This is the piece by which a crane picks up a 160 kg welding robot. It hangs on a cross pin in the top of the robot's mast and must lift out when the pin is drawn.

1. The datum is the centre of the 30 mm pin; x runs forward, z up.
2. A shelf, top face at z = -41, runs from x = -40 to 51 and can take pressure from above. The mast's back wall is at x = -40.
3. The front cover's top edge is at x = 58, z = -37; pass over it.
4. Two 70 mm tubes, one each side and centred on the pin, are welded on and spread the load to the mast's sides.
5. The hook's shackle has a 28 mm pin. The centre of gravity moves with the arm's pose, so pick-up points are needed from x = 76 to 162, at most 45 mm apart.
6. The pull is 3,200 N upward, at any point.
7. 40 a year, outdoors at times.

A pull ahead of the pin tips the lug, so it needs a second support. Its heel reaches 39 mm behind the pin and presses on the shelf: at the farthest hole 3,200 x 162 / 39 = 13.3 kN, and the pin takes 16.5 kN. Drawing the pin then frees the lug with no other fastener.

Three 32 mm holes, 43 mm apart, cover the range and pass the shackle's pin with 4 mm of play. The nose is 64 mm high, which leaves 16 mm of steel above and below each hole. With the hook in the front hole, the section through the rear one carries 3,200 x 86 mm = 275 N m, or 38 N/mm². S355 of 12 mm has ample reserve and is thick enough to weld the tubes to.

The outline is laser-cut. The nose is rounded, and a 30 mm radius leads down to the heel. All edges, holes included, are broken by 0.4 mm.

The model, in build123d:

```python
"""Lifting lug. The crane takes the hole nearest the centre of gravity: the inner one, when the arm is parked. The lug hangs on the cross pin and its heel bears on the shelf; with the pin drawn it lifts out. The plate is drawn flat: x runs backward, y is up, and the pin's centre is at PIN_AT, not at the origin."""

from build123d import *

PLATE_BREAK = 0.4
PLATE_T = 6
MAST_BACK = 206
MAST_FRONT = 106
MAST_SHELF = 1098
MAST_TOP = 1192
LIFT_T, LIFT_R, LIFT_HOLE, LIFT_HOLES = 12, 32, 32, (-2, 41, 84)
PIN_AT = (160, 1139)
PIN_D = 30
DOWN = (Align.CENTER, Align.CENTER, Align.MAX)


def outline(*corners):
    """A flat outline, from corners (x, y) or (x, y, radius)."""
    with BuildSketch() as flat:
        with BuildLine():
            Polyline(*[c[:2] for c in corners], close=True)
        make_face()
        for x, y, radius in (c for c in corners if len(c) > 2):
            fillet(flat.vertices().sort_by_distance((x, y, 0))[0], radius)
    return flat.sketch


def drill(places, d, depth):
    with Locations(*places):
        Cylinder(d / 2, depth, align=DOWN, mode=Mode.SUBTRACT)


def break_plate(plate):
    """Chamfers both faces of a flat plate, round its outline and the holes that it has so far."""
    chamfer(plate.faces().filter_by(Plane.XY).edges(), PLATE_BREAK)


MAST_INSIDE = MAST_BACK - PLATE_T

nose = LIFT_HOLES[0] - LIFT_R
with BuildPart() as lug:
    extrude(outline((nose, MAST_TOP - 2 * LIFT_R, LIFT_R - 1), (MAST_FRONT - 10, MAST_TOP - 2 * LIFT_R, 30), (MAST_FRONT + 16, MAST_SHELF), (MAST_INSIDE - 1, MAST_SHELF), (MAST_INSIDE - 1, MAST_TOP), (nose, MAST_TOP, LIFT_R - 1)), LIFT_T)
    drill([Pos(x, MAST_TOP - LIFT_R, LIFT_T) for x in LIFT_HOLES], LIFT_HOLE, LIFT_T)
    drill([Pos(*PIN_AT, LIFT_T)], PIN_D + 1, LIFT_T)
    break_plate(lug)

result = lug.part
```
